A shaft-mounted gearbox needs something to stop it from turning with its shaft. Your part links the gearbox's outer face to a fixed pin on the frame.

From the shaft's centre, the pin is 157 mm forward and 180 mm down. It carries a polyurethane bush, 44.8 mm across when free, that has to sit tight in your part. The bush is 22 mm long and runs outward from the level of the gearbox's round face.

The gearbox's round face is 144 mm in diameter, with four M10 threads on an 84 mm square whose sides stand level and upright. A 65 mm hollow shaft turns in the middle and stands out through the face, so keep clear of it.

Torque is 595 Nm at full load and about 1,280 Nm if the drive stalls. The site is damp; forty a year.

Pin and shaft are 239 mm apart, so a stall puts 1,280 / 0.239 = 5.4 kN on the pin. A flat plate in the plane of that force is the simplest link. I use 10 mm S235, cut by laser and then painted against the damp.

The outline tapers from a 150 mm hub, 3 mm wider all round than the gearbox's face, to a 72 mm eye. The sides run straight between them, following the bending moment. Just outside the inner bolt, where the plate is about 131 mm wide, a stall gives some 33 MPa.

The eye's hole is 44 mm, 0.8 mm under the bush, which holds it by its own squeeze. A 75 mm hole leaves 5 mm round the turning shaft. The four 11 mm holes are set at an angle to the arm, so that they meet the gearbox's upright square when the arm points down to the pin.

The model, in FreeCAD:

```python
"""Torque arm. The origin is on the shaft's centre line, x points to the pin, and the face at z = 10 lies on the gearbox."""

import math
import FreeCAD as App
import Part
from FreeCAD import Vector

SIDES = (-1, 1)
CLEAR = {4: 4.5, 6: 6.6, 8: 9, 10: 11, 12: 13.5, 16: 17.5}  # ISO 273, medium
LIGHT_T = 10
FRAME_L = 1710
TUBE = 90
POST_X = (TUBE / 2, FRAME_L - TUBE / 2)
HEAD_X = 1822
HEAD_Z = 1990
GEAR_QUILL = 65
GEAR_BOLTS = 84
TORQUE_Z, TORQUE_EYE, TORQUE_HUB = 1810, 72, 150  # torque arm
TORQUE_BUSH = 44


def square(side):
    return [Vector(a * side / 2, b * side / 2, 0) for a in SIDES for b in SIDES]


TORQUE_EYE_AT = (POST_X[1] - HEAD_X, TORQUE_Z - HEAD_Z)
TORQUE_REACH = math.hypot(*TORQUE_EYE_AT)
TORQUE_TURN = App.Rotation(Vector(0, 0, 1), -math.degrees(math.atan2(TORQUE_EYE_AT[1], TORQUE_EYE_AT[0])))
TORQUE_BOLTS = [TORQUE_TURN.multVec(at) for at in square(GEAR_BOLTS)]

lean = math.asin((TORQUE_HUB - TORQUE_EYE) / 2 / TORQUE_REACH)
edge = [(x + d / 2 * math.sin(lean), d / 2 * math.cos(lean)) for x, d in ((TORQUE_REACH, TORQUE_EYE), (0, TORQUE_HUB))]
upper = [Vector(x, y, 0) for x, y in edge]
lower = [Vector(x, -y, 0) for x, y in edge]
outline = Part.Wire([
    Part.LineSegment(upper[0], upper[1]).toShape(),
    Part.Arc(upper[1], Vector(-TORQUE_HUB / 2, 0, 0), lower[1]).toShape(),
    Part.LineSegment(lower[1], lower[0]).toShape(),
    Part.Arc(lower[0], Vector(TORQUE_REACH + TORQUE_EYE / 2, 0, 0), upper[0]).toShape(),
])
arm = Part.Face(outline).extrude(Vector(0, 0, LIGHT_T))

holes = [
    Part.makeCylinder(GEAR_QUILL / 2 + 5, LIGHT_T + 2, Vector(0, 0, -1)),
    Part.makeCylinder(TORQUE_BUSH / 2, LIGHT_T + 2, Vector(TORQUE_REACH, 0, -1)),
]
for at in TORQUE_BOLTS:
    holes.append(Part.makeCylinder(CLEAR[10] / 2, LIGHT_T + 2, at - Vector(0, 0, 1)))
arm = arm.cut(holes)

result = arm
Part.show(result)
```
